We need the floor of a small tracked vehicle's welded hull, 120 a year. Datum: vehicle middle, x forward, y left.

It lies on two 40 mm square rails whose outer faces are 300 mm apart. The side walls stand on its long edges, outer faces also 300 mm apart. It meets a deeper rear bay at x -386. The front frame stands on it, with its outer face at x 591.

A 42 kg battery, 460 x 216 mm, sits centred at x 210; allow 3 g. Ten M5 studs hold switchgear at (520, 42), (576, 42), (573, -42), (573, 10), (503, -100), (503, -56), (573, -98), (529, -70), (530, 90) and (530, 106).

Two braking resistors fill x -272 to -108, y ±46. They must sit directly on a heat sink, 340 x 199 mm, hung beneath at x -205, with M5 threads at x -340, -250, -160 and -70, y ±65. Water collects at the front on descents; the drain valves snap into 10 mm holes.

The floor carries the battery between the rails, closes the hull from below and lets the resistors reach their sink. A flat laser-cut sheet of S235 does this and welds to rails and walls.

It is 977 x 300 mm, so the walls land on its edges directly above the rails. At 3 mm thick, with the battery's 1,236 N at 3 g spread over the 220 mm between rails, bending is 34 N m. On the battery's 460 mm length that is 49 MPa.

A 185 x 104 mm window clears the resistors by about 10 mm at the ends and 6 mm at the sides. The sink overlaps it all round, by at least 47 mm, which leaves a broad face to seal. Eight 5.5 mm holes take the sink's screws. The window's corners have 6 mm radii, so that they don't start cracks.

The ten stud holes are 5 mm. Two 10 mm drain holes lie at x 574, y ±72, 17 mm from the front edge and clear of the studs.

CAD program (OpenSCAD, mm):

```openscad
// Floor.

$fn = 96;
eps = 0.01;

SIDES = [-1, 1];
CLEAR_5 = 5.5;
HULL_HALF = 150;
HULL_END = 595;
WALL = 4;
FLOOR_T = 3;
WALL_X = HULL_END - WALL;
PAN_FRONT = -386;
DRAIN_D = 10;
FLOOR_DRAINS = [for (s = SIDES) [574, s * 72]];  // where the front bay is lowest on a descent
PLUS_Y = 42;

// [at, holes]: a unit that is held by its feet
FUSE = [[540, PLUS_Y], [[-20, 0], [36, 0]]];
FUSE_BOX = [[551, -16], [for (s = SIDES) [22, s * 26]]];
BUSBAR = [[503, -92], [[0, -8], [0, 36]]];
CONTACTOR = [[551, -92], [[22, -6], [-22, 22]]];
RELAY = [[512, 104], [for (s = SIDES) [18, s * 8 - 6]]];
RESISTOR_X = -190;
FLOOR_STUDS = [for (unit = [FUSE, FUSE_BOX, BUSBAR, CONTACTOR, RELAY]) for (hole = unit[1]) unit[0] + hole];
STUD_D = 5;
SINK_X = -205;
FIN_PITCH = 13;
SINK_WINDOW = [185, 104];
SINK_WINDOW_R = 6;
SINK_SCREWS = [for (s = SIDES) for (x = [-135, -45, 45, 135]) [SINK_X + x, s * 5 * FIN_PITCH]];

module rounded_rectangle(size, r) {
    offset(r = r)
        square([size[0] - 2 * r, size[1] - 2 * r], center = true);
}

module holes(points, d) {
    for (p = points)
        translate([p[0], p[1], -eps])
            cylinder(d = d, h = FLOOR_T + 2 * eps);
}

module floor_plate() {
    difference() {
        translate([PAN_FRONT, -HULL_HALF, 0])
            cube([WALL_X - PAN_FRONT, 2 * HULL_HALF, FLOOR_T]);
        translate([RESISTOR_X, 0, -eps])
            linear_extrude(height = FLOOR_T + 2 * eps)
                rounded_rectangle(SINK_WINDOW, SINK_WINDOW_R);
        holes(FLOOR_STUDS, STUD_D);
        holes(SINK_SCREWS, CLEAR_5);
        holes(FLOOR_DRAINS, DRAIN_D);
    }
}

floor_plate();
```
